A copper stem slides through the lower end of a vacuum interrupter, inside a thin steel bellows. It needs a guide that also stops it from turning. Heights count from the underside of the interrupter's end cup.

- Stem: 27.92 mm in diameter with two flats 22 mm apart. It moves 12 mm, up to 15 mm with wear, 10,000 times, unlubricated.
- The stem tips by 0.1 degrees, parallel to its flats.
- A rod is screwed to the stem with 40 N m. The bellows may twist by 0.2 degrees at most.
- Cup: 35 mm hole. Bellows above it: 37 mm bore, 56 mm high.
- Below the cup lie 3 mm of silicone, which ends at a 52 mm circle, then hot-cast epoxy down to 10 mm. Neither may leak into the bellows.
- The bellows must breathe.
- Yearly need: 1,500.

The guide has two jobs: to let the stem slide dry, and to pass 40 N m into the resin. Phenolic laminate slides on copper without grease and keeps its shape in hot casting, where many thermoplastics would soften. At 1,500 a year it is turned and milled, without a mould.

A hexagon 44 mm across flats and 7 mm high sits in the epoxy and cannot turn there. Above it a flange, 52 x 3 mm, covers the cup's hole and meets the silicone. It is glued to the cup all round the hole, so neither silicone nor resin gets in. A 34.9 mm neck rises 26 mm, through the cup's hole into the bellows, 1 mm clear all round.

The bore's flats are 22.05 mm apart. Over the stem's 17.2 mm wide flats, 0.05 mm of play allows 0.17 degrees of twist. The round sides have 0.18 mm of play over 36 mm of length, or 0.29 degrees, so the stem can tip without binding. Four 4 mm holes beside the flats clear the stem's corners and let air through.

The part in build123d (millimetres):

```python
"""Stem guide. Its lower end lies at z = 0, and the underside of the cup at z = 10."""

import math
from build123d import *

ROOM_H = 286
CUP_HOLE = 35
BOTTLE_Z = 296
STEM_D = 28
STEM_FLATS = 22
GUIDE_FLANGE, GUIDE_HEX, GUIDE_L, GUIDE_VENT, CUSHION = 52, 44, 36, 4, 3
GUIDE_FLATS = STEM_FLATS + 0.05  # the stem can turn 0.17 degrees: 30 MPa of shear in the bellows
GUIDE_VENTS = [(sx * math.sqrt(STEM_D**2 - STEM_FLATS**2) / 2, sy * (GUIDE_FLATS - GUIDE_VENT) / 2) for sx in (-1, 1) for sy in (-1, 1)]


def outline(corners, plane=Plane.XZ):
    """A sketch through corners (u, v) or (u, v, radius)."""
    with BuildSketch(plane) as shape:
        with BuildLine():
            Polyline([c[:2] for c in corners], close=True)
        make_face()
        for u, v, radius in (c for c in corners if len(c) == 3):
            fillet(shape.vertices().sort_by_distance((u, v, 0))[0], radius)
    return shape.sketch


def hexagon(across, corner, z):
    with BuildSketch(Plane.XY.offset(z)) as shape:
        RegularPolygon(across / 2, 6, major_radius=False, rotation=30)
        fillet(vertices(), corner)
    return shape.sketch


def guide_bore():
    with BuildSketch() as bore:
        Circle(STEM_D / 2 + 0.05)
        Rectangle(2 * STEM_D, GUIDE_FLATS, mode=Mode.INTERSECT)
    return bore.sketch


flange = BOTTLE_Z - ROOM_H
with BuildPart() as guide:
    r = CUP_HOLE / 2
    revolve(outline([(0, 0), (r, 0), (r, flange - CUSHION), (GUIDE_FLANGE / 2, flange - CUSHION), (GUIDE_FLANGE / 2, flange),
                     (r - 0.05, flange), (r - 0.05, GUIDE_L - 1), (r - 0.6, GUIDE_L), (0, GUIDE_L)]))
    extrude(hexagon(GUIDE_HEX, 3, 0), flange - CUSHION)  # cast in, it passes the rod's tightening torque to the epoxy
    extrude(guide_bore(), GUIDE_L, mode=Mode.SUBTRACT)
    with Locations(GUIDE_VENTS):
        Hole(GUIDE_VENT / 2)  # beside the flats, they clear the stem's corners and vent the bellows

result = guide.part
```
